A camera mast is made of two box sections, one inside the other. The outer is 60 x 80 mm with 5 mm corners, and painted. The inner, 53 x 73 mm with the same corners and bare, comes up out of it and must still slide when the height is set. This part finishes the joint at the outer section's upper end: it closes the open gap and covers the sawn edge, which people can touch. Bolt heads, 10 mm across, sit on the outer section 55 mm below its end and must stay reachable. It carries no load and works indoors. Only 20 are made a year, so there is no money for a tool.

With no load and no tool allowed, this is a print in nylon powder, in PA12.

It is a cap with a stepped hole. The lower pocket, 61 x 81 mm, leaves 0.5 mm a side round the outer section and reaches 34 mm down, which gives a good glue face. It ends 16 mm above the bolt heads. The step then rests on the sawn edge and hides it.

A closer pocket might not go on. Across the 80 mm, an extruded section can be 0.45 mm over size, its paint adds about 0.15 mm and the print can come out 0.3 mm small: 0.9 mm in all, against 1 mm of play. With 0.15 mm a side there would be only 0.3 mm. A gap-filling glue takes up the rest, and the inner section centres the collar while it sets. The glue goes on the outer section, not in the pocket, and starts 10 mm below the sawn edge: pushed up over that edge, it would hold the inner section fast.

Above the step the hole narrows to 53.8 x 73.8 mm. That leaves 0.4 mm a side round the inner section, little enough to look closed and still enough to slide: section and print together can take 0.75 mm of the 0.8 mm across. With 0.3 mm a side, 0.6 mm across, the inner section could jam. This upper part is 12 mm high.

Outside, the collar measures 78 x 98 mm with 12 mm corners and a 4 mm chamfer round the top, where a hand meets it first. The outer edge of its lower end has a 1 mm chamfer, because it lies just above the bolts that a hand reaches for.

The part in build123d (millimetres):

```python
"""Mast collar."""

import math
from functools import cache
from build123d import *

HERE = Location()


def corners(points):
    """A closed outline as (start, end, signed radius) runs. A point is (u, v), (u, v, fillet radius) or (u, v, -chamfer)."""
    ends = []
    for before, point, after in zip(points[-1:] + points[:-1], points, points[1:] + points[:1]):
        corner, size = Vector(point[:2]), point[2] if len(point) > 2 else 0
        back, on = (Vector(before[:2]) - corner).normalized(), (Vector(after[:2]) - corner).normalized()
        reach = size / math.tan(math.radians(back.get_angle(on)) / 2) if size > 0 else -size
        ends.append((corner + back * reach, corner + on * reach, math.copysign(size, on.cross(back).Z) if size > 0 else 0))
    runs = [run for this, following in zip(ends, ends[1:] + ends[:1]) for run in (this, (this[1], following[0], 0))]
    return [((a.X, a.Y), (b.X, b.Y), radius) for a, b, radius in runs if (a - b).length > 1e-6]


def outline(points, plane=Plane.XY):
    """The sketch inside a closed outline."""
    with BuildSketch(plane) as sketch:
        with BuildLine():
            for start, end, radius in corners(list(points)):
                if radius:
                    RadiusArc(start, end, -radius)
                else:
                    Line(start, end)
        make_face()
    return sketch.sketch


def slab(points, z0, z1, frame=HERE, mode=Mode.ADD):
    """Extrudes an outline from z0 to z1 of the frame."""
    plane = Plane(frame * Pos(0, 0, min(z0, z1)))
    return extrude(outline(points, plane), abs(z1 - z0), dir=plane.z_dir, mode=mode)


def rectangle(u0, u1, v0, v1, corner=0):
    return [(u0, v0, corner), (u1, v0, corner), (u1, v1, corner), (u0, v1, corner)]


MAST_W = 80
MAST_D = 60
INNER_W = 73
INNER_D = 53


@cache
def make_mast_collar():
    """Closes the gap where the inner post leaves the outer one."""
    with BuildPart() as collar:
        slab(rectangle(-MAST_D / 2 - 9, MAST_D / 2 + 9, -MAST_W / 2 - 9, MAST_W / 2 + 9, 12), -34, 12)
        chamfer(collar.edges().group_by(Axis.Z)[-1], 4)
        chamfer(collar.edges().group_by(Axis.Z)[0], 1)
        slab(rectangle(-MAST_D / 2 - 0.5, MAST_D / 2 + 0.5, -MAST_W / 2 - 0.5, MAST_W / 2 + 0.5, 5), -34, 0, mode=Mode.SUBTRACT)
        slab(rectangle(-INNER_D / 2 - 0.4, INNER_D / 2 + 0.4, -INNER_W / 2 - 0.4, INNER_W / 2 + 0.4, 5), 0, 12, mode=Mode.SUBTRACT)
    return collar.part


result = make_mast_collar()
```
